This gear wheel swings one gripper finger through 166° and also limits its travel. Datum: hub axis; z = 0 on the hub's end face, z toward the robot; the finger points to 0°.

The hub has a 10 mm journal, M3 threads at radius 9.5 mm (30/150/270°) and a 3 mm dowel at 90°, standing 3.5 mm out. The front bearing's inner ring ends at z = 0 and may be touched out to 28 mm diameter. The rear bearing, 10 × 26 mm, starts at z = 6; only its inner ring may be touched.

With the finger open, the driving pinion lies 36 mm away at 180°: 24 teeth, module 1, 20°, a tooth pointing at the hub, z −2 to 7. A fixed 5 mm pin reaches in from behind to z = 3, 17.5 mm from the axis at 180°. The finger swings counter-clockwise seen from behind. Housing bosses stand 25.5 mm from the axis.

Tooth force is 150 N, or 450 N if one finger jams. 1,500 a year, greased, indoors.

The centre distance and the pinion settle the gear: 48 teeth, 50 mm across, 0.5 mm clear of the bosses. At 6 mm width the tooth root sees about 150 / (6 × 1 × 0.4) = 63 MPa, or 190 MPa in a jam. The stop and the teeth both wear, so the wheel is 16MnCr5, hobbed soft, case-hardened and ground at the bore.

The fixed pin runs in an arc slot 5.5 mm wide and 4.3 mm deep, cut from behind. Its ends stop the finger exactly at the open position and half a degree beyond the closed one. The floor stays 0.8 mm clear of the pin, with 1.7 mm of metal under it. Opposite, a through window saves mass; at 4.5 mm it is too narrow for the pin to enter by mistake.

Teeth and slot are indexed from the dowel hole, so a tooth gap faces the pinion when the finger is open. A 28 mm boss seats on the hub's end face and retains the front inner ring, which ends flush with it and is not clamped. Behind, a 27 mm recess clears the rear outer ring and a 12.4 mm collar touches the inner one.

The model, in CadQuery:

```python
"""Wheel. Origin on the boss that retains the front bearing. Teeth and stop slot are indexed from the dowel hole: with the slot's end on its pin, a tooth gap faces the pinion."""

from math import acos, cos, degrees, pi, radians, sin, tan
import cadquery as cq

FINGER_SWING = 166
CLEAR = {2.5: 2.9, 3: 3.4, 4: 4.5, 6: 6.6}
SINK_D, SINK_DEPTH = 6, 3.2  # counterbore of a hidden M3 head
DOWEL_D = 3
LEAD_IN = 0.5
SMALL_LEAD_IN = 0.3
REAR_BEARING = (10, 26, 8)
MODULE, PRESSURE_ANGLE, BACKLASH = 1, 20, 0.06
WHEEL_TEETH = 48
WHEEL_W, WHEEL_BOSS_H, WHEEL_BORE, WHEEL_SCREW_R = 6, 0.5, REAR_BEARING[0] + 0.02, 9.5
WHEEL_T = WHEEL_W + WHEEL_BOSS_H
WHEEL_RECESS_D, WHEEL_RECESS_DEPTH, WHEEL_COLLAR_D = 27, 1, 12.4  # the collar touches the rear bearing's inner ring only
WHEEL_WEB_T = WHEEL_T - WHEEL_RECESS_DEPTH
WHEEL_SEAT_T = WHEEL_WEB_T + WHEEL_BOSS_H
WHEEL_SCREW_ANGLES, WHEEL_DOWEL_ANGLE = (30, 150, 270), 90
STOP_R = 17.5
STOP_D = 5
STOP_OVERRUN = 0.5
STOP_SLOT_W, STOP_SLOT_DEPTH, QUENCH_R = 5.5, 4.3, 0.5
STOP_END = degrees((STOP_SLOT_W - STOP_D) / 2 / STOP_R)
STOP_FROM, STOP_TO = 180 - FINGER_SWING - STOP_OVERRUN + STOP_END, 180 - STOP_END
WHEEL_WINDOW_W, WHEEL_WINDOW_GAP = 4.5, 30  # the window is too narrow for the pin
SHOULDER_D = 28  # touches the inner ring only


def polar(r, angle):
    return r * cos(radians(angle)), r * sin(radians(angle))


def ring(r, angles):
    return [polar(r, a) for a in angles]


WHEEL_SCREWS, WHEEL_DOWEL = ring(WHEEL_SCREW_R, WHEEL_SCREW_ANGLES), polar(WHEEL_SCREW_R, WHEEL_DOWEL_ANGLE)


def section(points):
    """Half section (radius, height) for a revolve about z."""
    return cq.Workplane("XZ").polyline(points).close()


def arc_slot(r, width, start, end):
    inner, outer, middle = r - width / 2, r + width / 2, (start + end) / 2
    return (
        cq.Workplane("XY")
        .moveTo(*polar(outer, start))
        .threePointArc(polar(outer, middle), polar(outer, end))
        .tangentArcPoint(polar(inner, end), relative=False)
        .threePointArc(polar(inner, middle), polar(inner, start))
        .tangentArcPoint(polar(outer, start), relative=False)
        .close()
    )


def tip_d(teeth):
    return MODULE * (teeth + 2)


def spur_gear(teeth, first_tooth):
    """Involute teeth; first_tooth is the angle of one tooth's middle."""
    pitch_r = MODULE * teeth / 2
    base_r, root_r, top_r = pitch_r * cos(radians(PRESSURE_ANGLE)), pitch_r - 1.25 * MODULE, tip_d(teeth) / 2

    def half_angle(r):
        involute = lambda a: tan(a) - a
        at_pitch = (pi * MODULE / 2 - BACKLASH) / (2 * pitch_r)
        return degrees(at_pitch + involute(radians(PRESSURE_ANGLE)) - involute(acos(min(base_r / r, 1))))

    radii = [root_r + (top_r - root_r) * k / 4 for k in range(5)]
    gear = cq.Workplane("XY").moveTo(*polar(root_r, first_tooth - half_angle(root_r)))
    for k in range(teeth):
        middle, following = (first_tooth + 360 / teeth * n for n in (k, k + 1))
        rising = [polar(r, middle - half_angle(r)) for r in radii]
        falling = [polar(r, middle + half_angle(r)) for r in reversed(radii)]
        gear = (
            gear.spline(rising[1:], includeCurrent=True)
            .threePointArc(polar(top_r, middle), falling[0])
            .spline(falling[1:], includeCurrent=True)
            .threePointArc(polar(root_r, (middle + following) / 2), polar(root_r, following - half_angle(root_r)))
        )
    return gear.close()


def stop_slot():
    return arc_slot(STOP_R, STOP_SLOT_W, STOP_FROM, STOP_TO)


def wheel_window():
    return arc_slot(STOP_R, WHEEL_WINDOW_W, STOP_TO + WHEEL_WINDOW_GAP, STOP_FROM + 360 - WHEEL_WINDOW_GAP)


bore, collar, c, slot_floor = WHEEL_BORE / 2, WHEEL_COLLAR_D / 2, SMALL_LEAD_IN, WHEEL_T - STOP_SLOT_DEPTH

hollow = section([(0, 0), (bore + LEAD_IN, 0), (bore, LEAD_IN), (bore, WHEEL_SEAT_T - c), (bore + c, WHEEL_SEAT_T), (collar, WHEEL_SEAT_T), (collar, WHEEL_WEB_T),
                  (WHEEL_RECESS_D / 2, WHEEL_WEB_T), (WHEEL_RECESS_D / 2, WHEEL_T), (0, WHEEL_T)]).revolve(360, (0, 0, 0), (0, 1, 0))
slot = stop_slot().extrude(STOP_SLOT_DEPTH).faces("<Z").edges().fillet(QUENCH_R).translate((0, 0, slot_floor))

wheel = (
    spur_gear(WHEEL_TEETH, 180 / WHEEL_TEETH)
    .extrude(WHEEL_W)
    .translate((0, 0, WHEEL_BOSS_H))
    .union(cq.Workplane("XY").circle(SHOULDER_D / 2).extrude(WHEEL_BOSS_H))
    .cut(hollow)
    .cut(slot)
    .cut(wheel_window().extrude(WHEEL_T))
    .copyWorkplane(cq.Workplane("XY", origin=(0, 0, WHEEL_WEB_T)))
    .pushPoints(WHEEL_SCREWS)
    .cboreHole(CLEAR[3], SINK_D, SINK_DEPTH, WHEEL_WEB_T)
    .pushPoints([WHEEL_DOWEL])
    .hole(DOWEL_D, WHEEL_WEB_T)
)

result = wheel
```
